To stop the rear legs of a light landing gear from spreading, a 1.5 mm steel wire runs level from one leg to the other. We need the piece that fixes the wire's end to the leg, two a year.

Put the datum where the wire's line meets the leg's axis. The leg is a carbon tube, 7.9 mm outside, which rises toward the middle of the machine at 42.8 degrees to the wire. It must not be drilled. The piece can be slid on from the leg's end before assembly. The wire stops 17 mm short of the datum, and it is put in last, from below, when both legs are already fixed.

With the machine standing, the wire pulls with at most about 40 N. Grass, dew and sun are to be expected. Nothing else is near.

The leg may not be drilled, so the clip is a ring bonded round it, with an 8.2 mm bore and 1.65 mm of wall. The ring is 14 mm long. From it a round shank, 7.5 mm thick, points along the wire at 42.8 degrees to the leg. Two such pieces with an odd angle are best printed, in PA12.

With both legs fixed, the wire cannot be pushed in endways. The shank therefore has a slot, 1.8 mm wide and open below, into which the wire is laid and bedded in adhesive. It runs from the shank's tip at 42 mm back to 17 mm, where the wire ends.

That gives 25 mm of bond. Round a 1.5 mm wire this is 118 mm², so 40 N means about 0.3 MPa. The pull runs along the shank's axis and hardly bends it.

The part in CadQuery (millimetres):

```python
"""Brace clip."""

import math
import cadquery as cq

UP_Z = 310
NOSE_DOWN = 1.7  # the machine stands so on its legs
FEET_Y, FEET_Z = -580, 1.5
LEG_D = 8
REAR_CORNER = (361, 433, 3.8)
REAR_ROOT_Y = 433
BRACE_D = 1.5
CLIP_RING, CLIP_SHANK, CLIP_SOCKET = (11.5, 14), (7.5, 42), 25

STANCE = cq.Location((0, FEET_Y, 0), (NOSE_DOWN, 0, 0)) * cq.Location((0, -FEET_Y, -FEET_Z))


def spot(place, *point):
    return cq.Vector(*(place * cq.Location(point)).toTuple()[0])


REAR_APEX = spot(STANCE, 0, REAR_ROOT_Y, UP_Z)
CLIP_ANGLE = (REAR_APEX - cq.Vector(*REAR_CORNER)).getAngle(cq.Vector(-1, 0, 0))  # radians

leg = cq.Vector(math.cos(CLIP_ANGLE), math.sin(CLIP_ANGLE), 0)
across_leg = cq.Plane(origin=(0, 0, 0), xDir=(0, 0, 1), normal=leg)

ring = cq.Workplane(across_leg).circle(CLIP_RING[0] / 2).extrude(CLIP_RING[1] / 2, both=True)
shank = cq.Workplane("YZ").circle(CLIP_SHANK[0] / 2).extrude(CLIP_SHANK[1])
leg_hole = cq.Workplane(across_leg).circle((LEG_D + 0.2) / 2).extrude(CLIP_RING[1], both=True)
socket = (
    cq.Workplane("YZ", origin=(CLIP_SHANK[1], 0, 0))
    .circle((BRACE_D + 0.3) / 2)
    .extrude(-CLIP_SOCKET)
)
# the wire is bedded in from below
slot = (
    cq.Workplane("XY")
    .box(CLIP_SOCKET, CLIP_SHANK[0], BRACE_D + 0.3, centered=(False, False, True))
    .translate((CLIP_SHANK[1] - CLIP_SOCKET, -CLIP_SHANK[0], 0))
)

result = ring.union(shank).cut(leg_hole).cut(socket).cut(slot)
```
